The toy spider needs a head shell, 60,000 a year. Coordinates: z up from the chassis underside, y toward the tail, x from the centre line.

It covers the chassis nose, which is 8 mm half-wide at y = -68.4 and 23 mm from y = -55 to -43. Two leg arms leave the upper deck behind that, with tops at z = 35, and must stay free. The abdomen begins at y = -3.

One 2.6 mm screw from above holds the head to a boss at (0, -30), top at z = 43. It must not twist on that screw.

Two round eye pods, 9.7 mm in radius, sit at x = ±23.5, z = 44.4, backs at y = -48.2. Each has one square lower corner toward the centre and a 5.0 mm peg pointing down at (±20, -52.8), latching 5.2 mm below the pod. A trim strip on top has two 3.4 mm pegs at y = -40 and -20, latching 5.7 mm down.

This is a cover, so I mould it in ABS with 1.5 mm walls, drawn upward with 0.6° of draft.

The cheeks reach down to z = 0 around the chassis nose, with about 0.5 mm of gap at its front and slanted sides. That keeps the head from twisting, so one screw is enough. Behind y = -43 the wall stops at z = 36.8, which clears the leg arms by 1.8 mm. The mould's halves close along the cheeks' rear edges, so these lean 3.5°.

Each eye pod sits in a notch with a ledge at z = 34.7, a back wall and a side wall; these stop the pod turning on its single peg. Bosses under the ledge give the 5.2 mm bores a 5 mm grip. The trim's holes are 5.5 mm deep. The screw's head sinks into a well with a 1.5 mm floor.

Panels sunk 0.3 mm and a mock hatch with hinge lugs dress the face. They cost one slide at the front.

The model, in FreeCAD:

```python
"""Head."""

import math

import FreeCAD as App
import Part
from FreeCAD import Vector

DRAFT = 1
LEAST_DRAFT = 0.6  # on deep walls
SHUT_OFF = 3.5  # the lean of an edge along which the mould's halves close on each other
LEAN = math.tan(math.radians(SHUT_OFF))
PLAY = 0.2  # of running fits, on the diameter or endwise, and behind a barb
WALL = 1.5
INSIDE_R = WALL / 2  # where two walls meet
SCREW_HOLE = 2.9
PEG_BORE = 5.2
DOWEL_D = 3.4
DOWEL_LENGTH = 5.5
DECK_PAD_TOP = 36.6
HEAD_PLAN = [(9, -70.3, 3), (31.8, -50, 3), (31.8, -24, 30), (28, -11, 4)]
HEAD_CROWN = [(40, -10), (40, 39), (25.5, 54.6, 9), (13, 55.3)]  # its section at the brow
BROW_Y, CROWN_FALL, HEAD_EDGE_R = -46, 5, 1.4
FOREHEAD = ((-69.8, 23.5), (-47, 53.2))
HEAD_SKIRT_Y, HEAD_SKIRT_Z = -42.8, DECK_PAD_TOP + PLAY
HEAD_HEEL_Y = HEAD_SKIRT_Y - HEAD_SKIRT_Z * LEAN  # each cheek's rear edge leans, since the mould's halves close along it
HEAD_SCREW_Y, HEAD_SEAT_Z, HEAD_WELL_D = -30, 43, 5.8
HATCH, HINGE_LUG, HINGE_D = (11, 6.5, 18.6), (5.7, 17.8, 3, 5.4), 2  # width, bottom, top; x, z, width, height
PANEL_DEPTH = 0.3  # of the sunk panels on cheeks and brows
CHEEK_PANEL = [(10.9, 7.5, 1), (10.9, 23, 1), (17.4, 30.8, 1), (30.2, 30.8, 1), (30.2, 1.5, 1), (14, 1.5, 1)]  # from the front
BROW_PANEL = [(24.5, -44.5, 1.5), (30, -44.5, 1), (30, -22, 1), (24.5, -19.5, 1.5)]  # from above
STRIP_DOWELS = [(0, -40), (0, -20)]
EYE_X = 23.5
EYE_Z = 44.4
POD_R = 9.7
POD_BACK_Y = -48.2
POD_PEG = (-3.5, 4.6, 5)  # from the pod's axis, from its back, and its grip

YZ = App.Placement(Vector(0, 0, 0), App.Rotation(Vector(1, 1, 1), 120))


def sides(points, grow=0, z=0):
    """The lines and arcs through the points, with their corner radii, grown all round."""
    clockwise = sum((b[0] - a[0]) * (b[1] + a[1]) for a, b in zip(points, points[1:] + points[:1])) > 0
    if clockwise:
        points = points[::-1]
    corners = [Vector(p[0], p[1], z) for p in points]
    turns = []
    for i, (a, b, *radius) in enumerate(points):
        before = (corners[i] - corners[i - 1]).normalize()
        after = (corners[(i + 1) % len(corners)] - corners[i]).normalize()
        outward = Vector(before.y + after.y, -before.x - after.x, 0)
        corner = corners[i] + outward * (grow / (1 + before.dot(after)))
        if radius:
            r = radius[0] + (grow if before.cross(after).z > 0 else -grow)
            half = before.getAngle(after) / 2
            reach = r * math.tan(half)
            middle = corner + (after - before).normalize() * (r / math.cos(half) - r)
            turns.append((corner - before * reach, middle, corner + after * reach))
        else:
            turns.append((corner, None, corner))
    edges = []
    for (start, middle, end), following in zip(turns, turns[1:] + turns[:1]):
        if middle is not None:
            edges.append(Part.Arc(start, middle, end).toShape())
        edges.append(Part.LineSegment(end, following[0]).toShape())
    return edges


def outline(points, plane, grow=0):
    """A face through the points, with their corner radii, grown all round."""
    face = Part.Face(Part.Wire(sides(points, grow)))
    face.Placement = plane
    return face


def both_sides(half):
    return [*half, *[(-a, *rest) for a, *rest in reversed(half) if a]]


def slab(a0, a1, b0, b1):
    return [(a0, b0), (a1, b0), (a1, b1), (a0, b1)]


def rounded(points, radius):
    return [(a, b, radius) for a, b in points]


def level(z):
    return App.Placement(Vector(0, 0, z), App.Rotation())


def across(y):
    """The upright plane at y, seen from the front."""
    return App.Placement(Vector(0, y, 0), App.Rotation(Vector(1, 0, 0), 90))


def drafted(points, plane, amount, angle=DRAFT, grow=0):
    """An extrusion whose sides lean in from the outline (out, at a negative angle)."""
    base = sides(points, grow)
    end = sides(points, grow - amount * math.tan(math.radians(angle)), amount)
    faces = [Part.Face(Part.Wire(base)), Part.Face(Part.Wire(end))]
    for low, high in zip(base, end):
        a, b = [v.Point for v in low.Vertexes]
        c, d = [v.Point for v in high.Vertexes]
        if isinstance(low.Curve, Part.Circle):
            sweep = math.degrees(low.LastParameter - low.FirstParameter)
            faces.append(Part.makeLine(a, c).revolve(low.Curve.Center, low.Curve.Axis, sweep))
        else:
            faces.append(Part.Face(Part.makePolygon([a, b, d, c, a])))
    solid = Part.makeSolid(Part.makeShell(faces))
    if solid.Volume < 0:
        solid.reverse()
    solid.Placement = plane
    return solid


def pillar(diameter, at, z0, z1, taper=0):
    """A boss, peg or core pin from z0 to z1, which narrows toward z1."""
    height = abs(z1 - z0)
    if not taper:
        return Part.makeCylinder(diameter / 2, height, Vector(*at, min(z0, z1)))
    end = diameter / 2 - height * math.tan(math.radians(taper))
    return Part.makeCone(diameter / 2, end, height, Vector(*at, z0), Vector(0, 0, z1 - z0))


def dowel_hole(at, mouth):
    return pillar(DOWEL_D - 0.05, at, mouth - DOWEL_LENGTH, mouth + 1, -LEAST_DRAFT)


def sharp(solid, edge):
    """Whether the edge is a sharp outside corner between two faces."""
    faces = [face for face in solid.Faces if any(edge.isSame(other) for other in face.Edges)]
    if edge.Degenerated or len(faces) != 2:
        return False
    middle = edge.valueAt((edge.FirstParameter + edge.LastParameter) / 2)
    a, b = [face.normalAt(*face.Surface.parameter(middle)) for face in faces]
    return a.getAngle(b) > math.radians(8) and not solid.isInside(middle + (a - b).normalize() * 0.05, 1e-6, True)


def ridges(solid):
    """The sharp outside edges, but for those round the foot."""
    return [edge for edge in solid.Edges if edge.CenterOfMass.z > 1 and sharp(solid, edge)]


def either_side(points):
    return [(side * x, y) for x, y in points for side in (1, -1)]


def mirrored(shape):
    return shape.mirror(Vector(0, 0, 0), Vector(1, 0, 0))


def crown_z(y):
    return HEAD_CROWN[-1][1] - (y - BROW_Y) * math.tan(math.radians(CROWN_FALL))


def eye_notches(grow=0):
    corner = Vector(EYE_X - POD_R - 0.1 - grow, POD_BACK_Y + 0.1 + grow, EYE_Z - POD_R - grow)
    notch = drafted(slab(corner.x, 50, -80, corner.y), level(corner.z), 30, -DRAFT)
    edges = [e for e in notch.Edges if any((v.Point - corner).Length < 0.001 for v in e.Vertexes)]
    notch = notch.makeFillet(INSIDE_R + grow, edges)
    return [notch, mirrored(notch)]


def head_form(inset=0):
    """The head as one solid, or the room inside it."""
    (y0, z0), (y1, z1) = FOREHEAD
    block = drafted(both_sides(HEAD_PLAN), level(0), 60, LEAST_DRAFT, -inset)
    crown = outline(both_sides(HEAD_CROWN), across(-80), -inset).translated(Vector(0, 0, crown_z(-80) - crown_z(BROW_Y)))
    crown = crown.extrude(Vector(0, 80, -80 * math.tan(math.radians(CROWN_FALL))))
    # What lies before the forehead
    rise = Vector(0, y1 - y0, z1 - z0).normalize()
    out = Vector(0, -rise.z, rise.y)
    low = Vector(-50, y0, z0) - out * inset - rise * 60
    high = low + rise * 150
    front = Part.Face(Part.makePolygon([low, high, high + out * 60, low + out * 60, low])).extrude(Vector(100, 0, 0))
    form = block.common(crown).cut(front).cut(eye_notches(inset)).removeSplitter().Solids[0]
    if not inset:
        form = form.makeFillet(HEAD_EDGE_R, ridges(form))
    return form


def head_room():
    """The room inside the head, with its corners rounded."""
    room = head_form(WALL)
    return room.makeFillet(INSIDE_R, ridges(room))


def head_arch():
    """The opening at the sides and back, through which the arms pass."""
    arch = outline([(HEAD_HEEL_Y - 1.6, -1), (HEAD_HEEL_Y - 1.6, 0), (HEAD_HEEL_Y, 0, 1.5), (HEAD_SKIRT_Y, HEAD_SKIRT_Z, 3), (10, HEAD_SKIRT_Z),
                    (10, -1)], YZ)
    return arch.translated(Vector(-50, 0, 0)).extrude(Vector(100, 0, 0))


POD_PEGS = either_side([(EYE_X + POD_PEG[0], POD_BACK_Y - POD_PEG[1])])


def head_panels():
    """The shallow rooms of the sunk panels."""
    cheek = outline(CHEEK_PANEL, across(BROW_Y)).extrude(Vector(0, -30, 0))
    brow = outline(BROW_PANEL, level(EYE_Z)).extrude(Vector(0, 0, 15))
    form = head_form(PANEL_DEPTH)
    return [panel.cut(form) for panel in (cheek, brow, mirrored(cheek), mirrored(brow))]


face, ledge = HEAD_PLAN[0][1], EYE_Z - POD_R
room = head_room()
room = room.cut(pillar(HEAD_WELL_D + 2.9, (0, HEAD_SCREW_Y), 60, HEAD_SEAT_Z, DRAFT))
for at in POD_PEGS:
    room = room.cut(pillar(PEG_BORE + 2.8, at, ledge, ledge - POD_PEG[2], DRAFT))
for x, y in STRIP_DOWELS:
    room = room.cut(pillar(DOWEL_D + 3.2, (x, y), 60, crown_z(y) - DOWEL_LENGTH, DRAFT))

part = head_form().cut(room)
for opening in [head_arch(), *head_panels()]:
    part = part.cut(opening)
part = part.cut(pillar(HEAD_WELL_D + 0.3, (0, HEAD_SCREW_Y), 60, HEAD_SEAT_Z + WALL, DRAFT))
part = part.cut(pillar(SCREW_HOLE, (0, HEAD_SCREW_Y), HEAD_SEAT_Z, 60))
for at in POD_PEGS:
    part = part.cut(pillar(PEG_BORE, at, ledge, ledge - POD_PEG[2]))
for x, y in STRIP_DOWELS:
    part = part.cut(dowel_hole((x, y), crown_z(y)))

# A mock hatch on the chin, with two hinge lugs and the pin between them
hatch = outline(both_sides([(HATCH[0] / 2, HATCH[1], 1), (HATCH[0] / 2, HATCH[2])]), across(face + 0.5))
part = part.fuse(hatch.extrude(Vector(0, -0.8, 0)))
x, z, width, height = HINGE_LUG
part = part.fuse(Part.makeCylinder(HINGE_D / 2, 2 * x, Vector(-x, face + 0.45, z), Vector(1, 0, 0)))
for side in (1, -1):
    part = part.fuse(drafted(rounded(slab(side * x - width / 2, side * x + width / 2, z - height / 2, z + height / 2), 0.7),
                             across(face + 0.5), 1.4, 10))

result = part.removeSplitter()
Part.show(result)
```
